We need the flexible part of an 80 mm vacuum gripper for smooth sheet; 5,000 a year. Heights count from the seat between its two metal neighbours.

Below the seat is an aluminium head: a collar 15 mm across down to -5.5, then a flange 28 mm across down to -7.5, with six 3 mm through holes on a 21 mm circle. Your part must hold on to this head. A 6 mm key must reach the socket in its underside, which is 7.4 mm wide at the mouth and also the air port.

Above the seat is a 13 mm spigot, tapering to 12.2 over its last 1.5 mm. A hexagon starts at +5 and must not press on your part.

The lip lies at most 20 mm below the seat. It must hold 275 N at -0.7 bar and 148.5 N sideways, give 5 degrees, and accept domes of 200 mm radius. Metal may not touch the work. Expect constant rubbing, indoors.

A full 80 mm circle at -0.7 bar gives 352 N, so 275 N leaves little room for the lip to be dragged inward. That calls for a stiff, wear-resistant rubber: polyurethane at 90 Shore A, cast round the metal head in a two-part mould. It fills the flange's six holes and so can't turn.

The wall is 0.9 mm at the lip, to seal, and 7 mm at the neck, to resist stretch. The lip lies 20 mm below the seat and the crown 10.5 mm above the lip; a 200 mm dome rises only 4.0 mm.

Twenty-four ribs keep air paths open when the skirt flattens. They fade out to leave a 6 mm smooth sealing band.

Two millimetres of rubber cover the flange, with a 14 mm pocket for the key. The neck's 12.6 mm hole stretches over the spigot as a seal, and its top stops 0.3 mm short of the hexagon.

The part in CadQuery (millimetres):

```python
"""Cup, cast round the head of a hollow screw. The part's origin is the seat, but HEX_Z, CUP_H, SEAT_Z, HEAD_Z, CROWN_Z
and the heights of skirt and ribs count from the lip, 20 mm below it."""

from math import radians, tan
import cadquery as cq

LIP_D = 80
LIP_EDGE = 0.8
LIP_LAND = 0.4  # flat under the lip
HEX_Z = 25  # underside of the hexagon
NECK_GAP = 0.3  # under the hexagon, so that the screw seats on metal alone
SKIRT_SLOPE = 34
ROOF_SLOPE = 21  # underside: the wall grows from 0.9 at the lip to 7 at the neck
NECK_D = 24.5  # at its top; it flares through 28 into the skirt
NECK_FLARE = 15
NECK_BLEND = 8
NECK_HOLE_D = 12.6  # stretched over the spigot as a second seal, above the part that the pull loads
FLANGE_COVER = 2  # under the screw's flange: keeps metal off the work
POCKET_D = 14  # leaves the key socket free
POCKET_DRAFT = 3
SOFT_EDGE = 0.5  # radius at the mouths of hole and pocket
RIB_PAIRS = 12
LONG_RIB_W = 4
LONG_RIB_FROM = 14  # radius of the inner end
SHORT_RIB_W = 3
SHORT_RIB_FROM = 28
RIB_FADE_FROM = 23  # a long run-out, so that the ribs can't lever the lip off the work
RIB_TO = 35
RIB_H = 1
RIB_EDGE = 0.3
RIB_ROOT = 0.5
RIB_SINK = 0.1  # the run-out ends just inside the skirt
SPIGOT_L = 5
COLLAR_D = 15
COLLAR_L = 5.5  # with the flange it takes the whole socket
COLLAR_ROOT = 1
FLANGE_D = 28  # wider than the neck, so that pull and shear go from the skirt straight into metal
FLANGE_H = 2
FLANGE_EDGE = 0.6  # rounded so that it can't cut the cup
KEY_HOLES = 6  # the polyurethane runs through them and keys the cup against turning
KEY_HOLE_D = 3
KEY_HOLE_PCD = 21
HEAD_H = COLLAR_L + FLANGE_H
CUP_H = HEX_Z - NECK_GAP
SEAT_Z = HEX_Z - SPIGOT_L
HEAD_Z = SEAT_Z - HEAD_H
CROWN_Z = HEAD_Z - FLANGE_COVER


def roof_z(r):
    """Height of the skirt's underside at the radius r."""
    return (LIP_D / 2 - LIP_LAND - r) * tan(radians(ROOF_SLOPE))


def rib_z(r):
    """Height of a rib's face at the radius r."""
    run_out = max(0, (r - RIB_FADE_FROM) / (RIB_TO - RIB_FADE_FROM))
    return roof_z(r) - RIB_H + run_out * (RIB_H + RIB_SINK)


def corner(point):
    """Selects the corner of a sketch at this point."""
    return cq.selectors.NearestToPointSelector((*point, 0))


def rib(start, width):
    """One rib along +X, rooted in the skirt."""
    face = [(r, rib_z(r)) for r in (start + RIB_H / 2, RIB_FADE_FROM, RIB_TO) if r > start]
    return (
        cq.Workplane("XZ")
        .polyline([(start, roof_z(start) + RIB_ROOT), *face, (RIB_TO, roof_z(RIB_TO) + 2 * RIB_ROOT)])
        .close()
        .extrude(width / 2, both=True)
        .faces("|Y")
        .edges()
        .filter(lambda e: e.Center().z < roof_z(e.Center().x))
        .fillet(RIB_EDGE)
    )


def screw_head():
    """Collar and pierced flange of the retaining screw, which the cup is cast round."""
    rim_below, rim_above = (FLANGE_D / 2, -HEAD_H), (FLANGE_D / 2, -COLLAR_L)
    root, seat_edge = (COLLAR_D / 2, -COLLAR_L), (COLLAR_D / 2, 0)
    outline = (
        cq.Sketch()
        .polygon([(0, -HEAD_H), rim_below, rim_above, root, seat_edge, (0, 0), (0, -HEAD_H)])
        .vertices(corner(rim_below) + corner(rim_above) + corner(seat_edge))
        .fillet(FLANGE_EDGE)
        .reset()
        .vertices(corner(root))
        .fillet(COLLAR_ROOT)
        .reset()
    )
    return (
        cq.Workplane("XZ")
        .placeSketch(outline)
        .revolve(360, (0, 0, 0), (0, 1, 0))
        .copyWorkplane(cq.Workplane("XY"))
        .polarArray(KEY_HOLE_PCD / 2, 0, 360, KEY_HOLES)
        .circle(KEY_HOLE_D / 2)
        .cutBlind(-HEAD_H)
    )


skirt, flare = tan(radians(SKIRT_SLOPE)), tan(radians(NECK_FLARE))
neck_h = (CUP_H - LIP_EDGE - (LIP_D - NECK_D) / 2 * skirt) / (1 - skirt * flare)
neck_foot = (NECK_D / 2 + neck_h * flare, CUP_H - neck_h)
hole_mouth = (NECK_HOLE_D / 2, CUP_H)
pocket_mouth = (POCKET_D / 2 + FLANGE_COVER * tan(radians(POCKET_DRAFT)), CROWN_Z)
crown_edge = (LIP_D / 2 - LIP_LAND - CROWN_Z / tan(radians(ROOF_SLOPE)), CROWN_Z)
lip_centre = (0, 0, -SEAT_Z)
long_rib, short_rib, head = rib(LONG_RIB_FROM, LONG_RIB_W), rib(SHORT_RIB_FROM, SHORT_RIB_W), screw_head()

# Lip, skirt and neck
wall = (
    cq.Sketch()
    .polygon([
        (LIP_D / 2 - LIP_LAND, 0), (LIP_D / 2, 0), (LIP_D / 2, LIP_EDGE), neck_foot, (NECK_D / 2, CUP_H),
        hole_mouth, (NECK_HOLE_D / 2, SEAT_Z), (POCKET_D / 2, HEAD_Z), pocket_mouth, crown_edge,
        (LIP_D / 2 - LIP_LAND, 0),
    ])
    .vertices(corner(neck_foot))
    .fillet(NECK_BLEND)
    .reset()
    .vertices(corner(hole_mouth) + corner(pocket_mouth))
    .fillet(SOFT_EDGE)
    .reset()
)
cup = cq.Workplane("XZ", origin=lip_centre).placeSketch(wall).revolve(360, (0, 0, 0), (0, 1, 0))

# Room of the screw's head
cup = cup.cut(head)

# The ribs land on the work; air reaches the bore between them
for i in range(RIB_PAIRS):
    angle = i * 360 / RIB_PAIRS
    cup = cup.union(long_rib.rotate((0, 0, 0), (0, 0, 1), angle).translate(lip_centre))
    cup = cup.union(short_rib.rotate((0, 0, 0), (0, 0, 1), angle + 180 / RIB_PAIRS).translate(lip_centre))

result = cup
```
